- Needed: 300,000 a year, to ground the underside of a four-port cage's nose to the lower edge of the panel cut-out.
- All positions from the mouth, the board's face and the cage's centreline, in mm.
- The floor above is flat, 57.25 wide, its underside at +0.25. The panel's edge is at -0.5, 4 back. The board starts 10 back.
- Four latch tongues, 5.05 wide in openings 6.2 wide, at ±7.125 and ±21.375. They run from 8.6 back to 0.7 back, and their tips sink about 1.8 in use. Nothing may hinder them.
- Divider tabs 0.8 wide come down at 8.3 back, at 0 and ±14.25, and fold over the part to hold it.
- Another spring's 1.6 wide band wraps round each front corner with a 0.1 bend.
- Indoors, up to 70 °C.

The gap from floor to panel edge is 0.75, and latches sink into the same space. That calls for a thin spring that gives way in the middle. I take phosphor bronze foil, 0.05 thick, formed in a progressive die and nickel plated.

It is a frame 9.6 long, so it ends ahead of the board. Under each port an arch 13.0 wide drops to 0.82 below the board's face, and the panel presses it back by 0.32. A notch 6.2 wide and 3.4 deep opens its front for the latch, so the arch hangs on two outer legs. Three slits from the free end let its parts bend separately.

The rear band lies flat on the floor for welding and is cut back to the tongues' roots. Slots open to the rear let the divider tabs through, and they then fold over the band. Small steps at the front corners clear the other spring's bends.

The model, in CadQuery:

```python
"""Bottom spring. A frame under the nose, with a slit arch under each latch. Its rear band lies on the floor behind the tongues."""

import math

import cadquery as cq

T = 0.25
PORT_W = 14.0
PITCH = PORT_W + T
PORTS = [(i - 1.5) * PITCH for i in range(4)]
SIDE = 2 * PITCH + T / 2  # outer face of a side wall
SILL = 0.5  # top face of the floor, over the board
NECK = 0.15
WIDE_SLOT_W = 0.75
SLOT_PLAY = 0.4
SMALL_R, TIP_R = 0.2, 0.5  # corners of notches and slots, of the arches' free ends
NOTCH_R = 0.8
NOTCH_W = 6.2
TONGUE_ROOT = -8.6
DIVIDERS = [-PITCH, 0, PITCH]
FLOOR_TAB_W = 0.8
FRONT_TAB_X = -8.3
FOIL = 0.05  # spring-temper phosphor bronze
BAND = 1.6
FOOT_R = 0.1
PLATE_L, BAY_W, BAY_L, ARCH_W, ARCH_NOTCH, ARCH_RELIEF = 9.6, 13.6, 7.2, 13.0, 3.4, 0.6
ARCH = [(NECK, 26, 0.4), (1.8, -32, 1.8), (1.7, 0, 0)]
SLIT_W, SLITS = 0.3, [(-4.1, -3.8), (0, -5.0), (4.1, -3.8)]  # place across an arch, closed end


def bent(profile, width, plane, t=T):
    """A bent strip. Its middle leaves the plane's origin along x, and a positive angle turns it toward y."""
    x, y, heading = 0.0, 0.0, 0.0
    stations, middles = [(x, y, heading)], []
    for straight, angle, radius in profile:
        if straight:
            x += straight * math.cos(heading)
            y += straight * math.sin(heading)
            middles.append(None)
            stations.append((x, y, heading))
        if angle:
            r = math.copysign(radius + t / 2, angle)
            cx, cy = x - r * math.sin(heading), y + r * math.cos(heading)
            half, end = [
                (cx + r * math.sin(a), cy - r * math.cos(a), a)
                for a in (heading + math.radians(angle) / 2, heading + math.radians(angle))
            ]
            middles.append(half)
            stations.append(end)
            x, y, heading = end

    def beside(station, d):
        px, py, a = station
        return px - d * math.sin(a), py + d * math.cos(a)

    outline = cq.Workplane(plane).moveTo(*beside(stations[0], t / 2))
    for middle, end in zip(middles, stations[1:]):
        if middle:
            outline = outline.threePointArc(beside(middle, t / 2), beside(end, t / 2))
        else:
            outline = outline.lineTo(*beside(end, t / 2))
    outline = outline.lineTo(*beside(stations[-1], -t / 2))
    for middle, end in zip(middles[::-1], stations[-2::-1]):
        if middle:
            outline = outline.threePointArc(beside(middle, -t / 2), beside(end, -t / 2))
        else:
            outline = outline.lineTo(*beside(end, -t / 2))
    return outline.close().extrude(width / 2, both=True)


def rounded(length, width, points):
    """Cutters with rounded corners, centred on the points."""
    return (
        cq.Workplane("XY")
        .pushPoints(points)
        .rect(length, width)
        .extrude(2 * SILL, both=True)
        .edges("|Z")
        .fillet(SMALL_R)
    )


under = SILL - T - FOIL
floor = cq.Workplane("XY", origin=(0, 0, under))

plate = floor.center(-PLATE_L / 2, 0).rect(PLATE_L, 2 * SIDE).extrude(FOIL)

# room for the bends of the top spring's feet
feet = floor.pushPoints([(-BAND / 2, -SIDE), (-BAND / 2, SIDE)]).rect(BAND, 2 * FOOT_R).extrude(FOIL)
bays = floor.pushPoints([(-(BAND + BAY_L) / 2, y) for y in PORTS]).rect(BAY_L - BAND, BAY_W).extrude(FOIL)
reliefs = (
    floor.pushPoints([(-BAND, y + side * (BAY_W + ARCH_W) / 4) for y in PORTS for side in (-1, 1)])
    .slot2D(2 * ARCH_RELIEF, (BAY_W - ARCH_W) / 2)
    .extrude(FOIL)
)
plate = plate.cut(feet).cut(bays).cut(reliefs)

# clear of the tongues' roots
plate = plate.cut(rounded(2 * (-TONGUE_ROOT - BAY_L), NOTCH_W, [(-BAY_L, y) for y in PORTS]))
plate = plate.cut(
    rounded(
        2 * (PLATE_L + FRONT_TAB_X) + FLOOR_TAB_W + SLOT_PLAY,
        WIDE_SLOT_W,
        [(-PLATE_L, y) for y in DIVIDERS],
    )
)

arch_plane = cq.Plane(origin=(-BAND, 0, under + FOIL / 2), xDir=(-1, 0, 0), normal=(0, -1, 0))
arch = bent(ARCH, ARCH_W, arch_plane, FOIL).faces("<X").edges("not |Y").fillet(TIP_R)
for y, end in SLITS:
    slit = (
        cq.Workplane("XY")
        .center((end - BAY_L) / 2, y)
        .slot2D(end + BAY_L, SLIT_W)
        .extrude(2 * SILL, both=True)
    )
    arch = arch.cut(slit)

spring = plate
for y in PORTS:
    spring = spring.union(arch.translate((0, y, 0)))
spring = spring.cut(rounded(2 * ARCH_NOTCH, NOTCH_W, [(0, y) for y in PORTS]))

# the notches' corners on the front edge, without the two ends of the band
spring = (
    spring.edges("|Z")
    .edges(">X")
    .filter(lambda e: abs(e.Center().y) < SIDE - 1)
    .fillet(NOTCH_R)
)

result = spring
```
